This is the left wall of the case of a bench-top water bath; we need 1,000 a year. Datum: outer face, mid-depth, lower edge, written (back, up) in mm. The case is 292 deep.

- The tank's rim rests on the wall's top, 288 up, with 100 N. The tank's own wall hangs 22.5 in from the datum. Two 3.2 rivets hold its skirt at (±101, 281.5).
- Flat sheets lap the wall at front and rear, 1 behind the case's faces, starting 6 in.
- The bottom cover's M5 screws enter at ±75, 10 in.
- Through the wall: cord clamp, 15.9 with 14 across upright flats, at (-44, 45); M5 earth screws at (-66, 30) and (81, 45); M4 screw at (16, 61); 3.2 rivets at (-10, 35.5) and (42, 35.5).

Warm air must get out, splashes must run back out, and no opening may pass a 12 mm finger.

The wall gets splashed, so it is 1 mm 304 sheet, laser cut, folded and polished.

All four edges fold inward. The top flange is 18 mm deep: it carries the rim and stops 4.5 mm short of the tank's wall. The front and rear flanges reach 25.5 mm in, which gives a 19.5 mm lap for spot welds.

Eight louvres, 84 × 17 mm, let the air out. They are pressed inward and open at the top, so a splash lands on the sloping blade and runs back outside. The opening is 4.6 mm, well under a finger. The laser first cuts a 1 mm slit along each, so the press tool has only to form.

One millimetre of sheet holds little more than one turn of an M5 thread. The cover and earth screws therefore get self-clinching nuts in 6.4 mm holes.

CAD program (FreeCAD, mm):

```python
"""Left side."""

from math import atan2, cos, sin
import FreeCAD as App
import Part
from FreeCAD import Vector

T, BEND_R = 1, 1.5
OUT_R = BEND_R + T
RIVET_HOLE = 3.3
M4_HOLE = 4.5
CLINCH_HOLE = 6.4
DEPTH = 295
HEIGHT = 313
SKIRT_RIVET_Y, SKIRT_RIVET_DROP = 101, 7.5
BASE, SKIRT_PLAY, POST_W = 24, 0.5, 28
BODY_Y = DEPTH / 2 - T - SKIRT_PLAY
BODY_H = HEIGHT - T - BASE
FLANGE = 18
SKIRT_RIVETS = [(y, HEIGHT - BASE - SKIRT_RIVET_DROP) for y in (-SKIRT_RIVET_Y, SKIRT_RIVET_Y)]
LOUVRE_L, LOUVRE_H, LOUVRE_DEEP = 84, 17, 5.5
LOUVRE_SLIT = 1  # cut by the laser, so that the louvre tool only forms
LOUVRE_Y, LOUVRE_TOP, LOUVRE_PITCH, LOUVRE_ROWS = 87, 260.5, 50, 4
LOUVRES = [(y, LOUVRE_TOP - row * LOUVRE_PITCH) for y in (-LOUVRE_Y, LOUVRE_Y) for row in range(LOUVRE_ROWS)]
CORD_AT, EARTH_AT, BOND_AT, PLATE_AT = (-44, 45), (-66, 30), (81, 45), (16, 35.5)  # the bond screw takes the kitchen's bonding wire
PLATE_PITCH = 52
BLOCK_AT = (16, 61)
CLAMP_D = 15.9
CLAMP_FLATS = 14
COVER_SCREW_IN, COVER_SCREW_Y = 10, 75


def folded(width, height, length):
    """Sheet folded into a U that runs along Y, by its outside sizes."""

    def block(x, z, r):
        box = Part.makeBox(2 * x, length, height - z, Vector(-x, 0, z))
        bends = [e for e in box.Edges if e.BoundBox.ZMax < z + 0.01 and e.BoundBox.XLength < 0.01]
        return box.makeFillet(r, bends)

    return block(width / 2, 0, OUT_R).cut(block(width / 2 - T, T, BEND_R))


def slot(length, width, height):
    """Round-ended slot along X, centred on the origin."""
    r = width / 2
    x = length / 2 - r
    wire = Part.Wire([
        Part.LineSegment(Vector(-x, -r, 0), Vector(x, -r, 0)).toShape(),
        Part.Arc(Vector(x, -r, 0), Vector(x + r, 0, 0), Vector(x, r, 0)).toShape(),
        Part.LineSegment(Vector(x, r, 0), Vector(-x, r, 0)).toShape(),
        Part.Arc(Vector(-x, r, 0), Vector(-x - r, 0, 0), Vector(-x, -r, 0)).toShape(),
    ])
    return Part.Face(wire).extrude(Vector(0, 0, height))


def holes(points, diameter):
    """Cutters for round holes through the floor."""
    return [Part.makeCylinder(diameter / 2, T, Vector(x, y, 0)) for x, y in points]


def louvre():
    """Blade with domed ends, lanced along X and pressed toward +Z."""
    radii = (LOUVRE_H**2 + LOUVRE_DEEP**2) / (2 * LOUVRE_DEEP)
    slope = atan2(LOUVRE_H, radii - LOUVRE_DEEP)
    root_r, half = BEND_R + T / 2, LOUVRE_L / 2 - LOUVRE_H
    crown_r = radii - root_r
    under, over = crown_r - T / 2, crown_r + T / 2

    def root(r, angle):
        return Vector(half, -LOUVRE_H + r * sin(angle), OUT_R - r * cos(angle))

    def crown(r, angle):
        return Vector(half, -r * sin(angle), LOUVRE_DEEP + T / 2 - crown_r + r * cos(angle))

    foot, foot_top = Vector(half, -LOUVRE_H, 0), Vector(half, -LOUVRE_H, T)
    lip, lip_top = Vector(half, 0, LOUVRE_DEEP), Vector(half, 0, LOUVRE_DEEP + T)
    section = Part.Face(Part.Wire([
        Part.Arc(foot, root(OUT_R, slope / 2), root(OUT_R, slope)).toShape(),
        Part.Arc(root(OUT_R, slope), crown(under, slope / 2), lip).toShape(),
        Part.LineSegment(lip, lip_top).toShape(),
        Part.Arc(lip_top, crown(over, slope / 2), crown(over, slope)).toShape(),
        Part.Arc(crown(over, slope), root(BEND_R, slope / 2), foot_top).toShape(),
        Part.LineSegment(foot_top, foot).toShape(),
    ]))
    dome = section.revolve(Vector(half, 0, 0), Vector(0, 0, 1), 90)
    return (
        section.extrude(Vector(-2 * half, 0, 0))
        .multiFuse([dome, dome.mirror(Vector(0, 0, 0), Vector(1, 0, 0))])
        .removeSplitter()
    )


def louvre_window():
    lower_half = Part.makeBox(LOUVRE_L, LOUVRE_H, 2 * LOUVRE_DEEP, Vector(-LOUVRE_L / 2, -LOUVRE_H, 0))
    return slot(LOUVRE_L, 2 * LOUVRE_H, 2 * LOUVRE_DEEP).common(lower_half)


def tray():
    """A side as it leaves the brake, slit where its louvres will open."""
    # The press can't louvre a case whose sides and back are folded in one, so each side is a tray of its own, spot welded to the sheets that lap it
    sheet = folded(2 * BODY_Y, POST_W - OUT_R, BODY_H - T)
    notches = [
        Part.makeBox(2 * (BODY_Y - OUT_R), 2 * OUT_R, T, Vector(-(BODY_Y - OUT_R), y - OUT_R, 0))
        for y in (0, BODY_H)
    ]
    flange_x = BODY_Y - OUT_R - T
    flanged = (
        folded(BODY_H, FLANGE, 2 * flange_x)
        .rotated(Vector(0, 0, 0), Vector(0, 0, 1), 90)
        .translated(Vector(flange_x, BODY_H / 2, 0))
    )
    slit = slot(LOUVRE_L + 2 * LOUVRE_SLIT, LOUVRE_SLIT, T)
    slits = [slit.translated(Vector(x, y + LOUVRE_SLIT / 2, 0)) for x, y in LOUVRES]
    return (
        sheet.cut(notches)
        .fuse(flanged)
        .removeSplitter()
        .cut(slits + holes(SKIRT_RIVETS, RIVET_HOLE))
    )


def left_tray():
    x, y = CORD_AT
    cord_hole = Part.makeCylinder(CLAMP_D / 2, T, Vector(x, y, 0)).common(
        Part.makeBox(CLAMP_FLATS, 2 * CLAMP_D, T, Vector(x - CLAMP_FLATS / 2, y - CLAMP_D, 0))
    )
    plate_rivets = [(PLATE_AT[0] + dx, PLATE_AT[1]) for dx in (-PLATE_PITCH / 2, PLATE_PITCH / 2)]
    return tray().cut(
        [cord_hole]
        + holes([EARTH_AT, BOND_AT], CLINCH_HOLE)
        + holes([BLOCK_AT], M4_HOLE)
        + holes(plate_rivets, RIVET_HOLE)
    )


part = left_tray()
window, blade = louvre_window(), louvre()
part = part.cut([window.translated(Vector(x, y, 0)) for x, y in LOUVRES])
part = part.multiFuse([blade.translated(Vector(x, y, 0)) for x, y in LOUVRES])

cover_holes = [
    Part.makeCylinder(CLINCH_HOLE / 2, T, Vector(x, 0, COVER_SCREW_IN), Vector(0, 1, 0))
    for x in (-COVER_SCREW_Y, COVER_SCREW_Y)
]
result = part.cut(cover_holes).removeSplitter()
Part.show(result)
```
